The side guard of a simulator doubles as a step. Its front end sticks out 222 mm beyond a cross beam, on two lengthwise ribs that are 6 mm thick and 25 mm deep, 70 mm apart. A second cross beam runs behind the first.

Your part continues one of those ribs from the first beam to the second, so that the overhang is held and does not just twist the first beam. Face to face, the beams are 67 mm apart. Both are 6 mm thick and hang 30 mm below the guard's 2 mm steel top; nothing may hang lower than they do. A person's 1,200 N at the very tip, shared by two ribs, brings 133 N m to each at the first beam. All pieces are painted as one. We use 120 a year.

The moment arrives at the first beam and falls to nothing at the second, where it becomes a push of 133 N m / 67 mm = 2.0 kN. A plain rectangle welded between the beams carries that.

I make it 25 mm deep and 6 mm thick, the same as the rib it continues, so the bending passes through the beam in one line. Its section modulus is 6 × 25²/6 = 625 mm³, which gives 213 MPa without help from the guard's top. S235 would leave almost nothing in hand, hence S355.

The length is 67 mm, to meet both beams for welding. At 25 mm deep it stays 5 mm above the beams' lower edges. It is laser cut from plate, with no holes and no bends, so it has no left or right and can't be fitted the wrong way round.

The part in CadQuery (millimetres):

```python
"""Backing rib."""

import cadquery as cq

RIB_T = 6
GUARD_BEAMS_X = (-106, -33)
NOSE_RIB_DEPTH = 25

BACKING_RIB_L = GUARD_BEAMS_X[1] - GUARD_BEAMS_X[0] - RIB_T


def make_backing_rib():
    """It carries a nose rib on to the second beam."""
    return (
        cq.Workplane("XY")
        .box(BACKING_RIB_L, NOSE_RIB_DEPTH, RIB_T, centered=(False, False, True))
        .translate((0, -NOSE_RIB_DEPTH, 0))
    )


result = make_backing_rib()
```
